A video sender hangs upright under a drone's tail, and this part carries it on the two accessory rails. The rails are 10 mm tubes at 60 mm centres. They pass through rubber grommets with a 9.5 mm bore and a 14 mm neck, made for a 3 mm panel, on which the whole must slide by hand and then stay put. From the midpoint between the rails, the sender's middle is 5 mm to the right and 31 mm down. Its flat back measures 50 x 40 mm and has four M2.5 threads, 5 mm deep, at 40 x 30 mm; M2.5 x 6 screws are in stock. With its aerial it weighs 72 g, and landings reach 3 g. Make 3,000 a year.

The load is small: 0.072 x 9.81 x 3 = 2.1 N. What matters is low mass and two good eyes, so this is a flat panel in PA6-GF30, which a simple mould without slides can make.

- **Thickness:** 3 mm throughout. It suits the grommets and leaves 3 mm of an M2.5 x 6 screw in the sender's 5 mm threads.
- **Eyes:** 14.3 mm, a little over the grommet's neck. The rubber has room to swell and grips the rail by its own stretch, so the panel slides by hand. The rim above each eye is nearly 4 mm.
- **Outline:** 108 mm wide, with 2.8 mm holes for the sender's screws.
- **Openings:** two windows on each side of the sender save mass and leave bars of 4 mm or more at the edge. Below hangs an open loop, 42 mm wide, with a small 3 mm eye.

CAD program (CadQuery, mm):

```python
"""Sender panel, drawn lying flat: from the midpoint between the rails, x points right, y up and z to the tail."""

import cadquery as cq

M25_CLEAR = 2.8
RAIL_X = 30
RAIL_Z = 140
WEB_T = 3
EYE_R = 11
SLIDING_EYE_D = 14.3  # the grommet has room to swell and grips by its stretch, so the sender is pushed along the rails by hand
PANEL_HALF = 54
PANEL_DROP = 53
LOOP_W = 42
LOOP_DROP = 68
VTX_X = 5
VTX_Z = 109
VTX_SCREWS = (20, 15)

BOTTOM = (0, 0, -WEB_T / 2)


def outline(points):
    """A polygon plate; the third number rounds that corner."""
    plate = cq.Workplane("XY", origin=BOTTOM).polyline([p[:2] for p in points]).close().extrude(WEB_T)
    for x, y, r in points:
        plate = plate.edges(cq.selectors.NearestToPointSelector((x, y, 0))).fillet(r)
    return plate


def windows(width, height, r, points):
    """Rounded rectangles to cut from the plate."""
    return cq.Workplane("XY", origin=BOTTOM).pushPoints(points).rect(width, height).extrude(WEB_T).edges("|Z").fillet(r)


def corners(x, y):
    return [(x, y), (-x, y), (-x, -y), (x, -y)]


half = [(LOOP_W / 2, -LOOP_DROP, 2), (LOOP_W / 2, -PANEL_DROP, 1), (PANEL_HALF, -PANEL_DROP, 2), (PANEL_HALF, 0, 4), (RAIL_X + 8, EYE_R, 8), (RAIL_X - 8, EYE_R, 8), (14, 5, 6)]
loop_hole = (0, -LOOP_DROP + 4.5)
vtx_holes = [(VTX_X + x, VTX_Z - RAIL_Z + y) for x, y in corners(*VTX_SCREWS)]

panel = (
    outline(half + [(-x, y, r) for x, y, r in reversed(half)])
    .cut(windows(17, 30, 2, [(41, -34), (-41, -34)]))
    .cut(windows(13, 6, 2, [(43, -12.5), (-43, -12.5)]))
    .cut(windows(LOOP_W - 8, 11, 1.5, [(0, -PANEL_DROP - 6)]))
    .union(cq.Workplane("XY", origin=BOTTOM).pushPoints([loop_hole]).circle(3.5).extrude(WEB_T))
)

holes = (
    cq.Workplane("XY", origin=BOTTOM)
    .pushPoints([(RAIL_X, 0), (-RAIL_X, 0)])
    .circle(SLIDING_EYE_D / 2)
    .pushPoints([loop_hole])
    .circle(1.5)
    .pushPoints(vtx_holes)
    .circle(M25_CLEAR / 2)
    .extrude(WEB_T)
)

result = panel.cut(holes)
```
